- Takes charging current from a dock's sprung finger at the tail of an outdoor robot: 15 A, at 48 V.
- Datum: the contact's centre on the upright face of a plastic block. The face reaches 13 mm above and below it.
- The block has M3 threads at 14 mm to either side, and a 6 mm hole at the centre through which the lead arrives.
- A second contact of opposite polarity is centred 54 mm away. Keep at least 8 mm between the two.
- The finger is 8 mm across. It may land 15 mm off sideways and 5 mm off in height.
- Rain and road dirt reach it. 400 a year.

The finger's landing area sets the size. Sideways it needs 8 + 2 × 15 = 38 mm, and in height 8 + 2 × 5 = 18 mm. A plate of 44 × 20 mm covers both, stays 3 mm inside the block's upper and lower edges, and leaves 54 − 44 = 10 mm to its neighbour.

Brass conducts well, doesn't rust and needs no coating, which would only insulate it. I cut it by laser from 3 mm sheet and tumble it so that no burr catches the finger.

The two screws fall inside the landing area, so their heads must not stand proud. The 3 mm thickness takes a full M3 countersink, 1.7 mm deep, with metal left beneath. The corners are rounded to 3 mm.

The part in build123d (millimetres):

```python
"""Charging contact, drawn lying flat: the datum is the origin, +z points away from the block and +y is up on the robot."""

from build123d import *

UP = (0, 0, 1)
DOWN = (0, 0, -1)
CLEAR = {2.5: 2.9, 3: 3.4, 4: 4.5, 5: 5.5, 6: 6.6}
SUNK = {3: 6.8, 4: 9.1, 5: 11.3}


def level(spots, z):
    return [(x, y, z) for x, y in spots]


CONTACT = (44, 20, 3)
CONTACT_SCREWS = [(-14, 0), (14, 0)]


def rod(d, length, at, way=UP):
    return Solid.make_cylinder(d / 2, length, Plane(at, z_dir=way))


def drill(d, depth, spots, way=DOWN, point=False):
    for at in spots:
        add(rod(d, depth, at, way), mode=Mode.SUBTRACT)
        if point:
            add(Solid.make_cone(d / 2, 0, 0.3 * d, Plane(Vector(at) + Vector(way) * depth, z_dir=way)), mode=Mode.SUBTRACT)


def lead_in(d, at, way=DOWN, size=0.5):
    add(Solid.make_cone(d / 2 + size, d / 2, size, Plane(at, z_dir=way)), mode=Mode.SUBTRACT)


def countersink(m, depth, spots, way=DOWN):
    drill(CLEAR[m], depth, spots, way)
    for at in spots:
        lead_in(CLEAR[m], at, way, (SUNK[m] - CLEAR[m]) / 2)


def slab(sketch, z0, z1, mode=Mode.ADD, plane=Plane.XY):
    extrude(plane.offset(z0) * sketch, z1 - z0, dir=plane.z_dir, mode=mode)


def oblong(w, h, r=0.0, x=0.0, y=0.0):
    with BuildSketch() as s, Locations((x, y)):
        RectangleRounded(w, h, r) if r else Rectangle(w, h)
    return s.sketch


with BuildPart() as p:
    slab(oblong(*CONTACT[:2], 3), 0, CONTACT[2])
    countersink(3, CONTACT[2], level(CONTACT_SCREWS, CONTACT[2]))

result = p.part
```
